Eight coils are wound straight onto a stepper motor's stator, and this part keeps their wire off the iron at the front end and down half the length of the slots. The stack is 21 mm long, and a similar part enters from the other end. From the axis, the backs of the pole shoes lie at 14.5 mm and the yoke at 19.1 mm; the poles are 4.4 mm wide, and each slot opens inward through a 1.6 mm mouth for the winding needle. The coils stand up to 3.7 mm above their support at the yoke end. The end cap leaves an octagon of 38.6 mm across flats to a height of 4.8 mm above the stator's face, round a hub 26 mm wide. Expect about 110 °C in service. The moulding shop can't fill walls under 0.65 mm, and 20,000 pieces are needed a year.

Slot room is copper room, so the liners are as thin as the shop can fill: 0.66 mm, moulded in PA6. Heat ageing at 110 °C is the open risk with this material and has to be tested.

Each liner is 10.3 mm long. Two of them, one from each end, leave 0.4 mm between their tips in the 21 mm stack, so they can't collide. Both faces of the wall lean the same way by 0.5°, which gives draft without thinning the tip. A rib down the far corner of each slot leads the melt into the liner.

Over the stator's face lies a 0.8 mm plate. An inner flange and an outer rim rise to 4.6 mm and hold the coils between them, as the wire reaches 0.8 + 3.7 = 4.5 mm. The rim is 38.4 mm across flats. Liners and flange stay open at the slot mouths, so that the needle can pass.

The part in CadQuery (millimetres):

```python
"""Front insulator."""

import cadquery as cq
from math import cos, radians, sin, tan

bore_d = 26
poles = 8
pole_w = 4.4  # the iron pole, between two slots
shoe_a, yoke_a = 14.5, 19.1  # from the axis to the back of a pole shoe, and to the yoke
mouth_w = 1.6  # between two shoes, and between two coils, for the winding needle
slot_r = 0.3
mould_draft = 0.5
liner, liner_l, liner_play = 0.66, 10.3, 0.01
liner_taper = liner_l * tan(radians(mould_draft))
liner_inset = liner_play + liner  # at the stator's face
plate_t, flange_t = 0.8, 0.8
rim_a, rim_h, rim_corner_r = 19.2, 4.6, 1
post_r = 19.4
corner_rib_w = 1.4
coil_inset = liner_inset + liner_taper
coil_out = yoke_a - coil_inset
half_pole = 180 / poles


def slope(angle):
    return tan(radians(angle))


def octagon(apothem, corner_r=0):
    s = cq.Sketch().regularPolygon(apothem / cos(radians(half_pole)), poles, half_pole)
    if corner_r:
        s = s.vertices().fillet(corner_r).reset()
    return s


def slot_points(inset=0, opening=mouth_w):
    """One winding slot, about the x axis, with its mouth: inset is taken off the iron's faces."""
    shoe, side, yoke = shoe_a + inset, pole_w / 2 + inset, yoke_a - inset
    a = radians(half_pole)
    mouth = shoe * slope(half_pole) - opening / 2 / cos(a)
    half = [
        (u * cos(a) + v * sin(a), v * cos(a) - u * sin(a))
        for u, v in ((shoe, mouth), (shoe, side), (yoke, side))
    ]
    return [*half, (yoke / cos(a), 0), *[(x, -y) for x, y in half[::-1]]]


def slot_outline(points):
    """An outline in a slot, with all corners round but those at the mouth."""
    wire = cq.Wire.makePolygon([cq.Vector(x, y, 0) for x, y in points], close=True)
    corners = [v for v in wire.Vertices() if abs(v.Y) > mouth_w or v.X > yoke_a]
    return wire.fillet2D(slot_r, corners)


def corner_rib(w=corner_rib_w):
    """Runs along the far corner of a slot: it leads the melt into the liner."""
    end = yoke_a + 1.2
    return (
        cq.Workplane("XY")
        .moveTo(end, -w / 2)
        .lineTo(end, w / 2)
        .lineTo(post_r, w / 2)
        .threePointArc((post_r - w / 2, 0), (post_r, -w / 2))
        .close()
        .val()
    )


def liner_mouth(w=mouth_w + 2 * liner_taper):
    x0, x1 = bore_d / 2, coil_out
    points = [(x0, -w / 2), (x1, -w / 2), (x1, w / 2), (x0, w / 2)]
    return cq.Wire.makePolygon([cq.Vector(x, y, 0) for x, y in points], close=True)


def into_slot(outline):
    """Narrows from the stator's face down to the end of a liner."""
    end = outline(liner_taper).translate(cq.Vector(0, 0, -liner_l))
    return cq.Workplane(obj=cq.Solid.makeLoft([outline(0), end], True))


def through_plate(outline):
    return cq.Workplane("XY").add(outline(0)).toPending().extrude(plate_t)


def room(span):
    """What a liner leaves of its slot, where the draft has taken less off each side."""
    return (
        span(lambda less: slot_outline(slot_points(liner_inset + less, mouth_w / 2)))
        .union(span(lambda less: liner_mouth(mouth_w + 2 * (liner_taper - less))))
        .cut(span(lambda less: corner_rib(corner_rib_w + 2 * less)))
    )


def slot_liner():
    """The sleeve that lines one slot, open at the slot's mouth. Both faces lean the same way, so that its wall stays even."""
    outside = into_slot(lambda less: slot_outline(slot_points(liner_play + less, mouth_w / 2)))
    return outside.cut(room(into_slot))


def around(body, start=half_pole):
    """One copy of the body for each pole."""
    copies = [
        body.val().rotate(cq.Vector(0, 0, 0), cq.Vector(0, 0, 1), start + i * 360 / poles)
        for i in range(poles)
    ]
    return cq.Workplane(obj=cq.Compound.makeCompound(copies))


flange_a = shoe_a + liner_inset
wall_h = rim_h - plate_t
on_plate = cq.Plane(origin=(0, 0, plate_t))

# End plate over the poles
plate = (
    cq.Workplane("XY")
    .placeSketch(octagon(rim_a, rim_corner_r))
    .extrude(plate_t)
    .cut(cq.Workplane("XY").placeSketch(octagon(flange_a - flange_t)).extrude(plate_t))
    .cut(around(room(through_plate)))
)

# Flanges and rim, between which the coils are wound; the flanges reach from mouth to mouth
flange_in = flange_a - flange_t
mouth_side = (mouth_w / 2 + liner_taper) / cos(radians(half_pole))
y_in = flange_in * slope(half_pole) - mouth_side
y_out = flange_a * slope(half_pole) - mouth_side
flange = (
    cq.Workplane(on_plate)
    .polyline([(flange_in, -y_in), (flange_a, -y_out), (flange_a, y_out), (flange_in, y_in)])
    .close()
    .extrude(wall_h, taper=mould_draft)
)
rim = (
    cq.Workplane(on_plate)
    .placeSketch(octagon(rim_a, rim_corner_r))
    .extrude(wall_h, taper=mould_draft)
    .cut(
        cq.Workplane(on_plate)
        .placeSketch(octagon(yoke_a - liner_inset))
        .extrude(wall_h, taper=-mould_draft)
    )
)
rib = (
    cq.Workplane("XY")
    .add(corner_rib())
    .toPending()
    .extrude(wall_h, taper=mould_draft)
    .translate((0, 0, plate_t))
)

result = (
    plate.union(rim)
    .union(around(flange, 0))
    .union(around(rib))
    .union(around(slot_liner()))
)
```
